A U bracket joins a servo's two discs to the robot's next link. Datum: the servo's axis, midway between the discs.

- The discs' outer faces are 51.6 mm apart. Each has four M2.5 threads on a 14 mm circle, one of them toward the link, and a central screw up to 7.5 mm across.
- The next link bolts on with M2.5 screws at 5 and 15 mm either side of the middle along the axis, and 5 mm either side across it, round a 6 mm hole.
- The bracket swings 135° each way round a case 20 mm thick that reaches 30 mm behind the axis and 10 mm in front. Clear of the discs, nothing on it stands beyond 23.6 mm along the axis.
- Total width along the axis: 61 mm at most, without screw heads.
- Load: 3 kg at the link; rarely 3.82 N·m, all through one disc.
- Light; indoors; 30,000 a year.

At full swing the web must pass the side of the case, which sets its distance. With the inner face 25 mm from the axis and a strap 20 mm wide, the web's edge at 135° stands (25 − 10) × sin 45° = 10.6 mm from the case's middle plane. The case's side is at 10 mm, so 0.6 mm remains.

The bracket is 3 mm 5052-H32 sheet, which is light and bends without cracking at the 3 mm inside radius. At this volume it is blanked in a die, which also pierces the 6 and 8 mm holes. The screw holes are drilled, since the 1.65 mm walls beside those in the arms are too thin to pierce in 3 mm sheet. Then it is bent.

The torque enters through one arm and twists the web, of which 14.6 mm is left across the outer holes. In 2 mm sheet that would give 3 × 3820/(14.6 × 2²) = 196 MPa in shear, and the sheet alone yields at about 110 MPa. The bolted link can stiffen it at the screws, but not between them and the bend, where the full 20 mm would still carry 3 × 3820/(20 × 2²) = 143 MPa, 30% too much for the rare load. In 3 mm sheet it carries 3 × 3820/(20 × 3²) = 64 MPa there, and 3 × 3820/(14.6 × 3²) = 87 MPa across the holes. This sum is for thin strips; one as thick as this sees up to 15% more, so about 100 MPa, which is still below yield. With the link bolted on, it is still to be tested.

The thickness beyond 2 mm lies on the outside, so the inner faces keep their places at the discs and the case. The total width is 57.6 mm, and the bracket weighs 17 g, 6 g more than in 2 mm sheet. The screws into the discs are M2.5 × 6.

The arms end in half rounds of 10 mm radius about the axis. All screw holes are 2.7 mm. Each arm has two spare holes at 45°.

The part in CadQuery (millimetres):

```python
"""Moving bracket."""

import math
import cadquery as cq

SHEET, STRAP_W = 3, 20  # 2 mm sheet would yield between the link's screws and the bend
BEND_R = 3
OVERALL_W = 57.6
MOVING_WEB = 28
EYE_D, WEB_EYE_D, HOLE_D = 8, 6, 2.7  # the eyes are pierced, the screw holes drilled
SCREW_CIRCLE, WEB_PITCH, SPARE_ANGLE = 14, 10, 45
polar = lambda r, degrees: (r * math.cos(math.radians(degrees)), r * math.sin(math.radians(degrees)))
DISC_SCREWS = [polar(SCREW_CIRCLE / 2, a) for a in range(0, 360, 90)]
SPARE_HOLES = [polar(SCREW_CIRCLE / 2, a) for a in (SPARE_ANGLE, -SPARE_ANGLE)]
MOVING_WEB_HOLES = [(j * WEB_PITCH / 2, k * WEB_PITCH / 2) for j in (-1, 1) for k in (-3, -1, 1, 3)]


def strap(web, half):
    """A U of sheet: its web's outer face at x = web, its legs' outer faces at z = -half and half, ending half round about x = 0."""
    outside = (
        cq.Workplane("XY")
        .moveTo(0, -STRAP_W / 2)
        .lineTo(web, -STRAP_W / 2)
        .lineTo(web, STRAP_W / 2)
        .lineTo(0, STRAP_W / 2)
        .threePointArc((-STRAP_W / 2, 0), (0, -STRAP_W / 2))
        .close()
        .extrude(half, both=True)
        .edges("|Y and >X")
        .fillet(BEND_R + SHEET)
    )
    length = web + STRAP_W
    inside = (
        cq.Workplane("XY")
        .box(length, 2 * STRAP_W, 2 * (half - SHEET))
        .edges("|Y and >X")
        .fillet(BEND_R)
        .translate((web - SHEET - length / 2, 0, 0))
    )
    return outside.cut(inside)


leg_holes = (
    cq.Workplane("XY")
    .circle(EYE_D / 2)
    .pushPoints(DISC_SCREWS + SPARE_HOLES)
    .circle(HOLE_D / 2)
    .extrude(OVERALL_W, both=True)
)

web_holes = (
    cq.Workplane("YZ")
    .workplane(offset=MOVING_WEB)
    .circle(WEB_EYE_D / 2)
    .pushPoints(MOVING_WEB_HOLES)
    .circle(HOLE_D / 2)
    .extrude(-SHEET)
)

result = strap(MOVING_WEB, OVERALL_W / 2).cut(leg_holes).cut(web_holes)
```
